The lid of a robot's base needs support near its front edge, where people lean on it. Two of these stand between floor and lid.

- The floor plate's top and the lid's underside are 116 mm apart.
- Floor plate: 4 mm steel with a 6.6 mm hole, reached from below.
- Lid: 4 mm aluminium with a 4.5 mm hole, countersunk for M4, on the same axis.
- The inside of the curved outer shell passes 17 mm from that axis.
- Load: 300 N downward from a leaning person.
- The lid comes off for service while the support stays in place.
- 200 a year.

The length matters most here: 116 mm between two faces, square to the axis, so that the lid lies flat. Bright 6061 bar of 16 mm diameter gives this with two facing cuts on the lathe, and needs no work on its outside. It leaves 9 mm to the shell.

The foot is tapped M6, 16 mm deep, and the top M4, 10 mm deep, to suit the holes in floor and lid. Each end has its own screw, so the lid lifts off while the pillar stays on the floor. A 10 mm countersunk screw through the 4 mm lid still has 6 mm of thread.

Strength is no issue: 300 N on the 173 mm² left round the M6 hole is under 2 MPa. Both rims have a 0.5 mm chamfer, so that no burr lifts the faces.

CAD program (CadQuery, mm):

```python
"""Lid pillar."""

import cadquery as cq

FLOOR_Z = 26
PLATE_T = 4
LID_Z = 146
FLOOR_TOP = FLOOR_Z + PLATE_T
PILLAR_D = 16

PILLAR_L = LID_Z - FLOOR_TOP
TAP_M6 = 16
TAP_M4 = 10

result = (
    cq.Workplane("XY")
    .circle(PILLAR_D / 2)
    .extrude(PILLAR_L)
    .faces("<Z or >Z")
    .edges()
    .chamfer(0.5)
    .cut(cq.Workplane("XY").circle(6 / 2).extrude(TAP_M6))
    .cut(cq.Workplane("XY", origin=(0, 0, PILLAR_L)).circle(4 / 2).extrude(-TAP_M4))
)
```
